- Closes the underside of a robot arm's foot, so that wires and plugs can't hang out or be pinched when the arm is set down on its pedestal.
- The foot has a round recess, 121 mm across and 4 mm deep from the pedestal face.
- At the bottom of the recess are four lands with M3 threads on a 111 mm circle, 90° apart.
- Nothing, screw heads included, may stand out past the pedestal face.
- It carries only the weight of loose wires. The pedestal shields it from direct splashes.
- It comes off for wiring work with a hand key.
- 2,000 a year.

This is a flat lid with hardly any load, so it is a laser-cut disc of 5052-H32 sheet with no bends and no tool of its own.

Depth settles the thickness. The recess is 4 mm deep and an M3 button head is 1.65 mm high. With 1.5 mm sheet, 0.85 mm stays free between the heads and the pedestal. Countersunk heads would sit lower, but at about 1.85 mm they are deeper than the sheet and would add a second operation.

The disc is 119.8 mm across, which leaves 0.6 mm all round in the recess, so it drops in without fitting. Four 3.4 mm holes on the 111 mm circle leave 2.7 mm of sheet outside each hole.

CAD program (CadQuery, mm):

```python
"""Foot cover. Z = 0 is its underside, 2.5 mm above the pedestal face."""

import cadquery as cq

CLEARANCE = {2: 2.4, 2.5: 2.9, 3: 3.4, 4: 4.5, 5: 5.5, 8: 9}


class Bolts:
    """A ring of equal screws: thread, length, radius of the circle, count, and the thickness that they clamp."""

    def __init__(self, d, length, r, count, grip):
        self.d, self.length, self.r, self.count, self.grip = d, length, r, count, grip


COVER_R = 60.5
COVER_BOLTS = Bolts(3, 6, 55.5, 4, 1.5)

cover = (
    cq.Workplane("XY")
    .circle(COVER_R - 0.6)
    .polarArray(COVER_BOLTS.r, 0, 360, COVER_BOLTS.count)
    .circle(CLEARANCE[COVER_BOLTS.d] / 2)
    .extrude(COVER_BOLTS.grip)
)

result = cover
```
